The aluminium fork with which a robot arm lifts wafer pods has a pocket in its underside for a sensor and its cable, and this part closes it up to 170 mm from the tool face; 200 a year. Past that, two slots 17 mm wide run on to the fork's inner edge at 184 mm and stay open below; the sensor looks out through one of them. From the tool face the fork widens evenly from 70 mm to 170 mm over a length of 170 mm. The pocket's rim is 10 mm wide near the tool face and 14 mm at the far end, and two 10 mm bosses stand at 82 mm, 32 mm to each side of the middle. The sensor reaches to 4 mm from the fork's underside. The underside passes 2 mm over a pod's shell on its way in, so nothing may hang below it. There is no load, but the face is wiped clean.

Only 4 mm is left under the sensor, so the cover is 2 mm sheet let into the fork, with 2 mm of air above it. It then ends flush with the underside.

The shape is a plain trapezoid, 70 to 170 mm wide and 170 mm long, laser-cut from 5052. The two wide corners are rounded to 3 mm.

Six M3 countersunk screws hold it: two near the tool face, two at the far corners and two on the bosses, which support the sheet in the middle. An M3 head is 1.9 mm deep and just disappears in 2 mm. Thinner sheet would leave the heads standing out over the pod. The bare sheet is smooth enough to be wiped.

The model, in CadQuery:

```python
"""Fork cover. z runs along the fork from the tool face, and y across it from the middle.
x = 0 is the tool's axis; the fork's underside is at x = -26 and faces -x."""

import cadquery as cq

FORK_ROOT = 70
FORK_W = 170
FORK_CROTCH = 170
BLADE_X = (-26, 1)
COVER_T = 2
CLEAR = {3: 3.4, 4: 4.5, 5: 5.5, 6: 6.6, 8: 9, 10: 11}

FORK_COVER_SCREWS = [(s * y, z) for s in (-1, 1) for y, z in ((38, 26), (74, 150), (32, 82))]


def countersunk(workplane, places, m):
    """Holes for ISO 10642 screws."""
    return workplane.pushPoints(places).cskHole(CLEAR[m], 2 * 1.12 * m, 90)


cover = (
    cq.Workplane("YZ", origin=(BLADE_X[0], 0, 0))
    .polyline([(-FORK_ROOT / 2, 0), (FORK_ROOT / 2, 0), (FORK_W / 2, FORK_CROTCH), (-FORK_W / 2, FORK_CROTCH)])
    .close()
    .extrude(COVER_T)
    .edges("|X")
    .edges(">Z")
    .fillet(3)
)
underside = cq.Plane(origin=(BLADE_X[0], 0, 0), xDir=(0, -1, 0), normal=(-1, 0, 0))
cover = countersunk(cq.Workplane(underside).add(cover).workplane(origin=(BLADE_X[0], 0, 0)) if False else cover.copyWorkplane(cq.Workplane(underside)), FORK_COVER_SCREWS, 3)

result = cover
```
